Datum: the servo's shaft axis; x to the car's left, y rearward, in mm.
- Holds a micro servo upright in a robot car's deck, so that servo and plate lift out together.
- Servo: body 12 x 22.5, centred at y 5.25; lugs on top of this part, with M2 holes at y -8.75 and 19.25. It goes in from above, and its lead leaves the front end below the lugs.
- Deck below: window 14 x 34 centred at y 5.25; M3 holes at (-18.5, -8) and (-18.5, 12). M2 screw heads, 1.6 high, may hang in the window.
- Keep clear of pillars 5.4 across at (±18.5, 23.5), and of a wire slot that begins at x -24.2.
- Loads: 180 N mm about the shaft at stall; a 5 N rearward push on the sensor, 49 above the deck.
- One per car, 4,000 a year.

This is a flat part with light loads, so it is cut by laser from 3 mm acrylic.

- **Window.** It is 12.6 x 23.4 mm. The extra length lets the servo tilt in with its lead first. The servo's own holes leave only 1.1 mm between window and M2 hole, so these screws must not be overtightened.
- **Outline.** The plate overlaps the deck's window on all sides, by 1.2 mm or more, and rests there. On the right it reaches to x -23 for the two M3 screws, 1.2 mm short of the wire slot. At the rear right corner a step back to y 18 clears the pillar by 2.8 mm.
- **Fixing on one side.** Two screws 20 mm apart hold the servo's stall torque with 180 / 20 = 9 N each. Under the 5 N push the plate tips about its rear edge beside the screws, at y 18, and the front screw pulls about 9 N.
- **Corners.** Those of the outline have a 2 mm radius.

The part in CadQuery (millimetres):

```python
"""Servo plate."""

from math import cos, radians, sin
import cadquery as cq

M3_CUT = 3.4
M2_CUT = 2.4
DECK_T = 3
SERVO_W = 12
SERVO_L = 22.5
SERVO_HOLES = 28
SERVO_MID = (SERVO_L - SERVO_W) / 2
PLATE_RIGHT, PLATE_LEFT, PLATE_FRONT, PLATE_REAR, PLATE_STEP = -23, 9.5, -13.5, 23.5, 18
PLATE_SCREW_X, PLATE_SCREW_YS = -18.5, (-8, 12)
PITCH = 2.54


def row(ways, x=0, y=0, turn=0, pitch=PITCH):
    steps = [(k - (ways - 1) / 2) * pitch for k in range(ways)]
    return [(x + s * cos(radians(turn)), y + s * sin(radians(turn))) for s in steps]


LUG_SCREWS = row(2, 0, SERVO_MID, 90, SERVO_HOLES)
PLATE_SCREWS = [(PLATE_SCREW_X, y) for y in PLATE_SCREW_YS]

outline = [(PLATE_RIGHT, PLATE_FRONT), (PLATE_LEFT, PLATE_FRONT), (PLATE_LEFT, PLATE_REAR), (-PLATE_LEFT, PLATE_REAR),
           (-PLATE_LEFT, PLATE_STEP), (PLATE_RIGHT, PLATE_STEP)]  # the step clears a driver pillar

# the servo tilts in, lead first
window = (
    cq.Workplane("XY")
    .center(0, SERVO_MID)
    .rect(SERVO_W + 0.6, SERVO_L + 0.9)
    .extrude(DECK_T)
    .edges("|Z")
    .fillet(0.5)
)

plate = (
    cq.Workplane("XY")
    .polyline(outline)
    .close()
    .extrude(DECK_T)
    .edges("|Z")
    .fillet(2)
    .cut(window)
    .faces(">Z")
    .workplane(origin=(0, 0, DECK_T))
    .pushPoints(LUG_SCREWS)
    .hole(M2_CUT)
    .pushPoints(PLATE_SCREWS)
    .hole(M3_CUT)
)

result = plate
```
